A robot's head stands on an upright aluminium tube, 50.8 mm outside with a 2.1 mm wall, and this foot fixes the tube to a sheet-metal deck. The deck has four M5 threads on a 70 mm circle round the tube's axis, at 45 degrees to the direction of travel, and leaves a circle of 100 mm free. Someone may pull forward or back at the head with 55 N, 697 mm above the deck, before the robot tips, and a tube out of square would show as a leaning head. One goes into each robot, 300 a year.

The pull makes 55 N × 697 mm = 38 N m at the deck. The screws form a square of 49.5 mm, so the two on the pulled side take about 390 N each, which is little for M5.

I cut a ring from 6061-T6 plate by laser and weld it to the tube. The bore is 51 mm, a light fit that holds the tube for welding. The ring is 88 mm across, which leaves 9 mm outside the screws' centres, and between the screw heads and the tube there are 5 mm for the weld.

Welding pulls such a ring out of flat. It therefore starts thicker, and its underside is faced square to the tube afterwards, to 5.8 mm. At that thickness a screw's pull on its 9.6 mm lever bends a 20 mm wide strip at about 33 MPa, which leaves room for the metal softened by the weld.

CAD program (build123d, mm):

```python
"""Neck flange."""

from build123d import *

TUBE_D = 50.8
FLANGE_D = 88
FLANGE_T = 5.8
FLANGE_PCD = 70


def rod(d, low, high):
    """A cylinder on the Z axis between two heights."""
    return Solid.make_cylinder(d / 2, high - low, Plane.XY.offset(low))


def sleeve(outer, inner, low, high):
    with BuildPart() as tube:
        add(rod(outer, low, high))
        add(rod(inner, low, high), mode=Mode.SUBTRACT)
    return tube.part


with BuildPart() as flange:
    add(sleeve(FLANGE_D, TUBE_D + 0.2, 0, FLANGE_T))
    with PolarLocations(FLANGE_PCD / 2, 4, 45):
        Hole(5.5 / 2)

result = flange.part
```
